A satellite antenna, 34 mm across, 38 mm high and 28 g, with an M5 stud 5 mm long, has to stand upright on a 30 mm slotted profile bar whose top face leans 45 degrees from level in the usual working position. A cable duct 36 mm wide and 20 mm high crosses the bar there and can't be moved; its underside is 2 mm off the bar's face at the middle, and 3.6 mm off it 36 mm downhill. M6 screws fit the bar's slot on either side of it. Twigs may push the antenna with 30 N; three of these pieces are needed a year, for outdoor use.

The mount has to step over the duct and turn its top by 45 degrees. In sheet that would take five bends; sintered in PA12 it takes none, and needs no tool.

Two 4 mm side walls stand 38 mm apart, 1 mm clear of the duct on each side, and carry a 4 mm bridge that starts 24.5 mm above the bar, 0.9 mm clear of the duct's top at the bridge's downhill edge. On it a round pad, 24 mm across, is set at 45 degrees, so the antenna stands upright. The stud screws into an M5 metal insert, set hot in a 6 mm hole, because a thread in the plastic would wear.

The feet are 5 mm thick, with 6.6 mm holes 34 mm to each side of the middle, clear of the duct. Pushed sideways at the antenna's tip, 68 mm above the bar, each wall bears about half: even with no help from the bridge, 15 N × 68 mm on a section of 24 × 4 mm is 16 MPa, a third of the 48 MPa or so that sintered PA12 bears.

The model, in OpenSCAD:

```openscad
// Antenna mount. Bridges the cable duct on the slotted bar. The origin lies on
// the middle line of the bar's top face, with x along the bar, y uphill and z
// square to the face; the pad is level once the bar leans 45 degrees.

$fn = 96;

CLEAR_6 = 6.6;
GUSSET_T = 5;
SLOPE = 45;
CHAIN_W = 36;
CHAIN_H = 20;
ANTENNA_AT = [-18, 41];
ANTENNA_PAD = 24;
ANTENNA_FEET = [-34, 34];
SIDES = [-1, 1];

WALL = 4;
FOOT_W = 24;
inside = CHAIN_W / 2 + 1;
under = CHAIN_H + 4.5;
front = ANTENNA_AT[0] - 18;
back = FOOT_W / 2;
eps = 0.01;

// A box between two values on each axis.
module block(x, y, z) {
    translate([x[0], y[0], z[0]])
        cube([x[1] - x[0], y[1] - y[0], z[1] - z[0]]);
}

// Places children on the pad's face, with z running down into the pad.
module at_antenna() {
    translate([0, ANTENNA_AT[0], ANTENNA_AT[1]])
        rotate([180 - SLOPE, 0, 0])
            children();
}

// For a heat-set insert, one more than its thread across and deep.
module insert_seat(m) {
    translate([0, 0, -eps])
        cylinder(d = m + 1, h = m + 1 + eps);
}

module pad() {
    intersection() {
        at_antenna() cylinder(d = ANTENNA_PAD, h = ANTENNA_PAD);
        block([-inside, inside], [front, back], [under, 3 * under]);
    }
}

// The wall beside the duct and its foot, on the +x side.
module leg() {
    translate([inside, 0, 0])
        rotate([90, 0, 90])
            linear_extrude(WALL)
                polygon([
                    [-back, 0], [back, 0], [back, under + WALL],
                    [front, under + WALL], [front, under]
                ]);
    block([inside, ANTENNA_FEET[1] + 10], [-back, back], [0, GUSSET_T]);
}

difference() {
    union() {
        pad();
        block([-inside - WALL, inside + WALL], [front, back], [under, under + WALL]);
        for (side = SIDES)
            mirror([side < 0 ? 1 : 0, 0, 0]) leg();
    }
    for (x = ANTENNA_FEET)
        translate([x, 0, -eps])
            cylinder(d = CLEAR_6, h = GUSSET_T + 2 * eps);
    at_antenna() insert_seat(5);
}
```
